Inside our gas tank, six spring-driven mechanisms snap switches round in 60° steps. Each has a bearing plate held off the tank's front wall by three pillars, and I want you to design the pillar.

Positions, from the shaft's axis and the wall's inner face:
- Pillars: 114 mm from the axis, at 60°, 120° and 270°.
- Bearing plate: 10 mm thick, front face 94 mm from the wall, an 11 mm hole at each pillar.
- Buffer: a polyurethane ring of 50 mm outside, 17 mm bore and 13 mm length, which sits round the pillar directly in front of the plate.

The buffers carry a toothed stop ring. While the spring is wound, a strut 44 mm off the axis presses on it with 46 / 0.044 = 1.0 kN; the three buffers together then take up to 30 J as the mechanism lands. A cam sweeps a radius of 78 mm round the shaft. The surroundings are dry SF6. Quantity: 2160 a year.

A stepped round bar does both jobs here, spacing the plate and carrying the buffer. I turn it from S235 and weld its foot to the wall, so no bolt hole pierces the gas tank.

The body is 25 mm across and 81 mm long. There it steps down to a 17 mm spigot, 13 mm long, which fills the buffer's bore. The step leaves a 3.5 mm ledge that keeps the buffer up against the plate. The spigot's end, 94 mm from the wall, seats the bearing plate. A blind M10 thread takes its bolt and leaves 3.5 mm of wall in the spigot.

Even if one pillar took the strut's whole 1 kN, its foot would see only 1000 x 87.5 / (π x 25³ / 32) = 57 MPa. The landing blow is harder and has to be tested. For that the body is thicker than the spigot: 25 mm is (25/17)⁴ = 4.7 times as stiff in bending as 17 mm carried down to the wall.

CAD program (build123d, mm):

```python
"""Operator pillar. Its spigot carries a buffer."""

from build123d import *

PITCH = {3: 0.5, 4: 0.7, 5: 0.8, 6: 1, 8: 1.25, 10: 1.5, 12: 1.75}
EDGE = 0.5
TAP_DEPTH = 2.5
TAP_RUN_OUT = 3
PLATE = 6
CRANK_Z, INDEX_Z, LEVER_T = 77, 100, 10
CRANK_BACK = CRANK_Z + LEVER_T
PILLAR_D = 25
BUFFER = (50, 17, INDEX_Z - CRANK_BACK)  # outside, bore, length: three of them take the 30 J that the fastest throw has left


def turned(*profile, spots=(Location(),), mode=Mode.ADD):
    """Revolves a profile of (diameter, z), closed along the axis, at each spot."""
    corners = [(0, profile[0][1]), *[(d / 2, z) for d, z in profile], *([(0, profile[-1][1])] if profile[-1][0] else [])]
    with BuildPart() as body:
        with BuildSketch(Plane.XZ):
            Polygon(*corners, align=None)
        revolve()
    with Locations(*spots):
        add(body.part, mode=mode)


def chamfered(d, start, end, edge=EDGE):
    """The profile of a round with both edges broken; a negative edge gives a hole's."""
    return [(d - 2 * edge, start), (d, start + abs(edge)), (d, end - abs(edge)), (d - 2 * edge, end)]


def core_of(d, pitch):
    return round(d - pitch + 0.01, 1)


def blind_tap(d, z, way, depth=None, pitch=None):
    """A tapped hole on the axis from a face at z, with its chamfer, core hole and drill point."""
    depth, pitch = depth or TAP_DEPTH * d, pitch or PITCH[d]
    core, floor = core_of(d, pitch), depth + TAP_RUN_OUT * pitch
    turned(*[(size, z + way * deep) for size, deep in ((d + 2 * EDGE, 0), (d, EDGE), (d, depth), (core, depth), (core, floor), (0, floor + 0.3 * core))], mode=Mode.SUBTRACT)


shoulder, top = CRANK_BACK - PLATE, INDEX_Z - PLATE
with BuildPart() as pillar:
    turned(*chamfered(PILLAR_D, 0, shoulder), (BUFFER[1], shoulder), *chamfered(BUFFER[1], shoulder, top)[2:])
    blind_tap(10, top, -1)

result = pillar.part
```
